Close the aft end of an underwater electronics tube that works at 1,000 m (10 MPa). All its cables enter here.

Datum: the tube's end face and axis, x to port, y up. The aluminium tube is 230 mm outside and bored to 200 for 34 mm, with a 15° lead-in 5 long. A 6 mm dowel stands 5 out of its end, on a 215 circle at 60°. On the same circle the end has six M6 threads, at 30° and every 60° on, which start 4 deep and take screws 40 long; at 0° and 180° it has steel dowels, sunk 0.5, for jacking screws to press on.

To be carried outside: five connectors with 5/8-18 UNF threads, whose plugs are 32 across and are turned by hand; a G1/4 pressure sensor; a 70 mm disc anode with an M8 screw. Inside: an electronics tray on two M5 screws at (±40, -22), and an M5 earth screw.

It is opened at sea for service, after long spells in salt water. A vent plug in the tube's other cap is opened first, to let out any pressure from a leak. One a year.

Pressure pushes the cap home, so it needs bending strength and seals that don't rely on screw force. It is a turned plug of aluminium 6061-T6, hard anodised: a 244 × 20 mm lip on the tube's end and a 199.9 mm plug 30 long. Anodising insulates, so the seats of the anode, the earth screw and one cap screw are masked; a serrated washer under that cap screw joins the cap to the tube.

As a solid disc 50 mm thick it sees 1.24 × 10 × (107.5 / 50)² = 57 MPa. The ports raise that locally, so a pressure test must confirm it.

Two radial O-rings of 5 mm cord sit in grooves 4 deep, squeezed by 20 %. Six M6 screws hold the cap while there is no pressure. Two tapped M6 holes take jacking screws, because seals stick.

The anode sits in the centre, with connectors and sensor around it. Neighbouring plugs are at least 47 mm apart, which leaves 15 mm for fingers. A 6.1 mm hole over the dowel sets the angle.

The model, in build123d:

```python
"""Aft cap."""

import functools
import math
from build123d import *

SEAL_BORE = 200
CAP_D = 244
CAP_T = 20
PLUG_L = 30
PLUG_PLAY = 0.1
PLUG_LEAD_IN = 3
GROOVE_D = 192
GROOVE_W = 6.7
GROOVES_Z = (10, 21)
CAP_PCD = 215
CAP_SCREWS = range(30, 360, 60)
JACK_ANGLES = (0, 180)
CAP_BORE = (12, 7)
KEY_HOLE = 6.1
KEY_ANGLE = 60
BLIND_THREAD, BLIND_DRILL = 13, 17
PORT_THREAD = 15.875
PORT_DRILL = 14.5
GAS_THREAD = 13.157
GAS_DRILL = 11.8
PORT_DEPTH = 22
PORTS = {"low": (55, 35), "main": (0, 62), "high": (-55, 35), "power": (-45, -50), "data": (0, -66)}
SENSOR_PORT = (45, -50)
EARTH_STUD = (-28, -82)
TRAY_SCREWS = (40, -22)
CLEAR = {3: 3.2, 4: 4.5, 5: 5.5, 6: 6.6, 8: 9, 10: 11, 12: 13}
TAP_DRILL = {4: 3.3, 5: 4.2, 6: 5, 8: 6.8, 10: 8.5, 16: 14.5}
SIDES = (1, -1)
DOWN = (Align.CENTER, Align.CENTER, Align.MAX)


def sin(a):
    return math.sin(math.radians(a))


def cos(a):
    return math.cos(math.radians(a))


def tan(a):
    return math.tan(math.radians(a))


def polar(r, a, centre=(0, 0)):
    return (centre[0] + r * cos(a), centre[1] + r * sin(a))


def on_circle(d, angles, centre=(0, 0)):
    return [polar(d / 2, a, centre) for a in angles]


def aim(point, way):
    """The place at a point whose z points that way."""
    return Plane(origin=point, z_dir=way).location


def bore(places, d, depth, pilot=0, pilot_depth=0):
    """Holes down from each place; a tapped one goes on at its tap drill's size."""
    with Locations(*places):
        Cylinder(d / 2, depth, align=DOWN, mode=Mode.SUBTRACT)
        if pilot:
            Cylinder(pilot / 2, pilot_depth, align=DOWN, mode=Mode.SUBTRACT)


def turned(profile):
    with BuildPart() as p:
        with BuildSketch(Plane.XZ):
            Polygon(*profile, align=None)
        revolve(axis=Axis.Z)
    return p.part


def tube(d, wall, length):
    with BuildPart() as p:
        with BuildSketch():
            Circle(d / 2)
            Circle(d / 2 - wall, mode=Mode.SUBTRACT)
        extrude(amount=length)
    return p.part


LEAD_SLOPE = tan(15)
PLUG_R = (SEAL_BORE - PLUG_PLAY) / 2
CAP_PROFILE = [(0, -CAP_T), (CAP_D / 2 - 1, -CAP_T), (CAP_D / 2, 1 - CAP_T), (CAP_D / 2, 0), (PLUG_R, 0), (PLUG_R, PLUG_L - PLUG_LEAD_IN), (PLUG_R - PLUG_LEAD_IN * LEAD_SLOPE, PLUG_L), (0, PLUG_L)]


def outside(places):
    return [aim((x, y, -CAP_T), (0, 0, -1)) for x, y in places]


@functools.cache
def cap_blank():
    """A plug with two radial seals. Its six screws start before the first seal enters; two fully threaded M6 in its tapped holes jack it out."""
    with BuildPart() as p:
        add(turned(CAP_PROFILE))
        for z in GROOVES_Z:
            add(Pos(0, 0, z - GROOVE_W / 2) * tube(SEAL_BORE, (SEAL_BORE - GROOVE_D) / 2, GROOVE_W), mode=Mode.SUBTRACT)
        bore(outside(on_circle(CAP_PCD, CAP_SCREWS)), *CAP_BORE, CLEAR[6], CAP_T)
        bore(outside(on_circle(CAP_PCD, JACK_ANGLES)), 6, CAP_T)
        bore(outside([(0, 0)]), 8, BLIND_THREAD, TAP_DRILL[8], BLIND_DRILL)
    return p.part


TRAY_HOLES = [(side * TRAY_SCREWS[0], TRAY_SCREWS[1]) for side in SIDES]

with BuildPart() as p:
    add(cap_blank())
    bore(outside(PORTS.values()), PORT_THREAD, PORT_DEPTH, PORT_DRILL, CAP_T + PLUG_L)
    bore(outside([SENSOR_PORT]), GAS_THREAD, PORT_DEPTH, GAS_DRILL, CAP_T + PLUG_L)
    bore(outside(on_circle(CAP_PCD, [KEY_ANGLE])), KEY_HOLE, CAP_T)
    bore([(x, y, PLUG_L) for x, y in (*TRAY_HOLES, EARTH_STUD)], 5, BLIND_THREAD, TAP_DRILL[5], BLIND_DRILL)

result = p.part
```
